Between the main roof of a rail shunter and its sloping nose lies a short piece of roof, which also carries the warning beacon. Distances run forward from the main roof's edge, heights down from the crown.

- Main roof: 2.5 mm sheet, arched across to a radius of 7,692 mm. The new piece continues it without a step.
- Nose sheet: comes up at 26° and meets the arch 132 mm forward at the middle, and 271 mm at the sides.
- Side sheets: lean in by 17°; their inner edges meet the arch 1,019 mm from the middle, 68 mm down.
- Beacon: 100 mm across, 0.4 kg, on the centre line. It has two M5 threads, 32 mm before and behind its middle, a cable in the middle, and its own gasket to seal it to the roof.
- Rain must run off, and the joints must be tight.
- 12 a year.

All four edges are joints, so the work lies in the outline. I cut it flat from 2.5 mm DC01, like the roof it continues, and roll it across to 7,692 mm. At twelve a year nothing else would pay for its tooling.

The front edge is a curve. The arch drops toward the sides while the nose slopes on, so the piece grows from 132 mm at the middle to 271 at the edges. A straight front edge would leave two open wedges. The side edges are square to the arch and end at the side sheets' inner edges, where they are welded.

The beacon needs 100 of the 132 mm on the centre line. I put it 78 mm forward, which leaves 28 mm behind it and 4 in front. It gets two 5.5 mm holes for its screws from below, and a 12 mm hole for the cable.

The model, in CadQuery:

```python
"""Nose roof.

Forward is toward -x, and the main roof's edge lies at x = -2570; z is up from the ground, with the crown at 1830.
"""

import math
import cadquery as cq


def sin(degrees):
    return math.sin(math.radians(degrees))


def cos(degrees):
    return math.cos(math.radians(degrees))


def tan(degrees):
    return math.tan(math.radians(degrees))


CLEAR = {3: 3.4, 4: 4.5, 5: 5.5, 6: 6.6, 8: 9, 10: 11, 12: 13.5, 16: 17.5, 20: 22, 24: 26}  # ISO 273 clearance holes
SKIN = 2.5  # sheet of the whole body
HALF = 1100  # half the width
CREASE_Z, LEAN = 1505, 17  # above it the sides lean in
ROOF_HALF, ROOF_Z, CROWN_Z = 1050, 1758, 1830  # the main roof: half its width, and the heights of its edges and its crown
ROOF_R = (ROOF_HALF**2 + (CROWN_Z - ROOF_Z) ** 2) / (2 * (CROWN_Z - ROOF_Z))
NOSE_SEAM = -2570
NOSE_X, NOSE_RISE_Z = -3480, 400  # the nose is upright to this height
NOSE_R, NOSE_TURN, BROW_R, BROW_SLOPE = 2100, 29, 800, 26
BEACON_X = -2648
BEACON_SCREWS = [(-32, 0), (32, 0)]


def side_y(z):
    """Half the body's width at a height, over the outsides of the side sheets."""
    return HALF - max(z - CREASE_Z, 0) * tan(LEAN)


def roof_z(y):
    return CROWN_Z - ROOF_R + math.sqrt(ROOF_R**2 - y**2)


NOSE_TOP = roof_z(side_y(ROOF_Z))  # where the leaning side runs into the roof
NOSE_CENTRE = cq.Vector(NOSE_X + NOSE_R, NOSE_RISE_Z)
BROW_CENTRE = NOSE_CENTRE + cq.Vector(-cos(NOSE_TURN), sin(NOSE_TURN)) * (NOSE_R - BROW_R)
BROW_END = BROW_CENTRE + cq.Vector(-sin(BROW_SLOPE), cos(BROW_SLOPE)) * BROW_R


def roof_band(half, outer, inner):
    """A band under the roof's arc, in (y, z), with ends square to it."""
    turn = math.degrees(math.asin(half / ROOF_R))

    def at(under, angle):
        r = ROOF_R - under
        return r * sin(angle), CROWN_Z - ROOF_R + r * cos(angle)

    return (
        cq.Workplane("YZ", origin=(NOSE_SEAM, 0, 0))
        .moveTo(*at(outer, turn))
        .threePointArc(at(outer, 0), at(outer, -turn))
        .lineTo(*at(inner, -turn))
        .threePointArc(at(inner, 0), at(inner, turn))
        .close()
    )


NOSE_EAVE = cq.Vector(0, side_y(NOSE_TOP) - SKIN * cos(LEAN), NOSE_TOP - SKIN * sin(LEAN) - CROWN_Z + ROOF_R).normalized()  # from the roof's centre to the nose side's inner edge

piece = roof_band(ROOF_R * NOSE_EAVE.y, 0, SKIN).extrude(-300)

edge = [(BROW_END.x + (roof_z(y) - BROW_END.y) / tan(BROW_SLOPE), y) for y in range(-HALF, HALF + 1, 100)]
front = (
    cq.Workplane("XY", origin=(0, 0, CROWN_Z))
    .spline(edge)
    .lineTo(NOSE_X, HALF)
    .lineTo(NOSE_X, -HALF)
    .close()
    .extrude(-100)
)
holes = (
    cq.Workplane("XY", origin=(BEACON_X, 0, CROWN_Z))
    .circle(6)  # for the beacon's cable
    .pushPoints(BEACON_SCREWS)
    .circle(CLEAR[5] / 2)
    .extrude(-100)
)

result = piece.cut(front).cut(holes)
```
